Service staff set the speed of four tank lids at eight small air throttles in the machine's pneumatic bay. They need a plate beside the throttles that has room to say which is which.

The throttles sit in four rows, 46 mm apart, two to a row, one 26 mm above the other: the upper for opening, the lower for shutting. The middle of the four rows is 212 mm above the bay's floor, and the panel that carries them is 215 mm high. Next to it a strip of flat sheet-metal wall is free, 74 mm wide, between a vertical tube and the regulator panel. The throttles stand about 100 mm in front of this wall. No holes may be made in this wall, since it parts the bay from the robot's room.

The plate carries no load. The bay is dry, at room temperature, behind a flap. One for each of 12 machines a year.

This is a label, so it should be light, flat and cheap to cut singly. I take 1.5 mm acrylic and cut it by laser, which needs no tool for twelve pieces.

The plate is 215 mm high, like the throttles' panel, and is mounted at the same height. Each row of throttles then has its own 46 mm of plate at its own height. But the throttles stand about 100 mm in front of the plate, and to an eye that looks down at 25° they line up with the row below: 100 × tan 25° = 47 mm. Height alone therefore doesn't tell which is which. The throttles must be numbered 1 to 8 from the top, on their panel, and the plate lettered with the same numbers. The four rows fill 4 × 46 = 184 mm, and 15.5 mm remain at the top and at the bottom.

At 51 mm wide it fits the 74 mm strip with 23 mm to spare, so it needn't touch the tube or the regulator panel.

There are no screw holes. The wall must stay closed, and a plate this light holds by adhesive on its back. The corners have a radius of 3 mm, so that they don't catch a sleeve and start to peel.

The model, in build123d:

```python
"""Throttle legend."""

from build123d import *

LEGEND_T = 1.5
TAG = (51, 32)
THROTTLE_PLATE = (72, 215)
CUT = Mode.SUBTRACT


def ends(size):
    """A span as its two ends; a plain number is a length about zero."""
    return sorted(size) if isinstance(size, tuple) else (-size / 2, size / 2)


def block(x, y, z, r=0, mode=Mode.ADD):
    """A rectangle with corners of radius r, extruded along z."""
    (x0, x1), (y0, y1), (z0, z1) = ends(x), ends(y), ends(z)
    with BuildSketch(Plane.XY.offset(z0)) as outline:
        with Locations(((x0 + x1) / 2, (y0 + y1) / 2)):
            RectangleRounded(x1 - x0, y1 - y0, r) if r else Rectangle(x1 - x0, y1 - y0)
    extrude(outline.sketch, z1 - z0, mode=mode)


def rounds(d, span, at=((0, 0),), plane=Plane.XY, mode=Mode.ADD):
    """Circles on a plane, extruded over a span of its normal."""
    low, high = ends(span)
    with BuildSketch(plane.offset(low)) as circles:
        with Locations(*at):
            Circle(d / 2)
    extrude(circles.sketch, high - low, mode=mode)


def holes(d, span, at=((0, 0),), plane=Plane.XY):
    rounds(d, span, at, plane, CUT)


w = TAG[0]
h = THROTTLE_PLATE[1]
t = LEGEND_T
r = 3
drilled = ()
opening = None

with BuildPart() as part:
    block(w, h, (0, t), r)
    if opening:
        block(opening[0], opening[1], (0, t), opening[2], CUT)
    for d, at in drilled:
        holes(d, (0, t), at)

result = part.part
```
